- A sliding handle for the two screws of a miniature vise; two per vise, 200,000 a year.
- It slides in a 3.8 mm cross hole through a round screw head, 11 mm across on one screw and 9.5 on the other.
- A 30 N finger push near its end must give 1.1 N m about the screw's axis.
- Each end carries a soft cap 10 mm long, with a 3.3 mm bore that is straight for 7 mm and then domed to 8.65 mm deep. The cap's mouth stops against the head.
- The bar must stay in its head even if a cap is lost.
- Assembly: by hand, with small presses. Sweaty fingers, indoor air.

1.1 N m from 30 N needs a lever of 37 mm. A bar of 51 mm, entering each cap by 8 mm, measures 55 mm over the caps. Slid across until a cap meets the 11 mm head, it reaches 39.5 mm.

The wire is 3.5 mm, an easy fit in the hole. The worst bending is at the smaller head, 35.5 mm from the tip: 1.07 N m gives about 250 MPa. That calls for drawn C45 rather than soft wire. It is cut and chamfered in a header, tumbled and nickel plated; the 0.6 mm chamfers lead into the caps.

Once the bar is through the head, both ends are pinched flat to 2.5 mm over a 3 mm length. The metal spreads to 4.4 mm, which cannot pass the hole. The flats lie wholly under the caps.

The model, in FreeCAD:

```python
"""Handle bar."""

from math import pi
import FreeCAD as App
import Part
from FreeCAD import Vector

BAR_D = 3.5
BAR_L = 51
BAR_CHAMFER = 0.6
PINCH_AT, PINCH_L, PINCH_T = 22, 3, 2.5  # under each cap the bar is pinched wider than its hole
PINCH_W = PINCH_T + pi * (BAR_D**2 - PINCH_T**2) / (4 * PINCH_T)
pinched = True

bar = Part.makeCylinder(BAR_D / 2, BAR_L, Vector(0, 0, -BAR_L / 2))
rims = [e for e in bar.Edges if isinstance(e.Curve, Part.Circle)]
bar = bar.makeChamfer(BAR_CHAMFER, rims)

if pinched:
    x = (PINCH_W - PINCH_T) / 2
    r = PINCH_T / 2
    for z in (-PINCH_AT, PINCH_AT):
        z0 = z - PINCH_L / 2
        gap = Part.makeCylinder(BAR_D, PINCH_L, Vector(0, 0, z0))
        outline = Part.Wire([
            Part.LineSegment(Vector(-x, -r, z0), Vector(x, -r, z0)).toShape(),
            Part.Arc(Vector(x, -r, z0), Vector(x + r, 0, z0), Vector(x, r, z0)).toShape(),
            Part.LineSegment(Vector(x, r, z0), Vector(-x, r, z0)).toShape(),
            Part.Arc(Vector(-x, r, z0), Vector(-x - r, 0, z0), Vector(-x, -r, z0)).toShape(),
        ])
        pinch = Part.Face(outline).extrude(Vector(0, 0, PINCH_L))
        bar = bar.cut(gap).fuse(pinch)
    bar = bar.removeSplitter()

result = bar
Part.show(result)
```
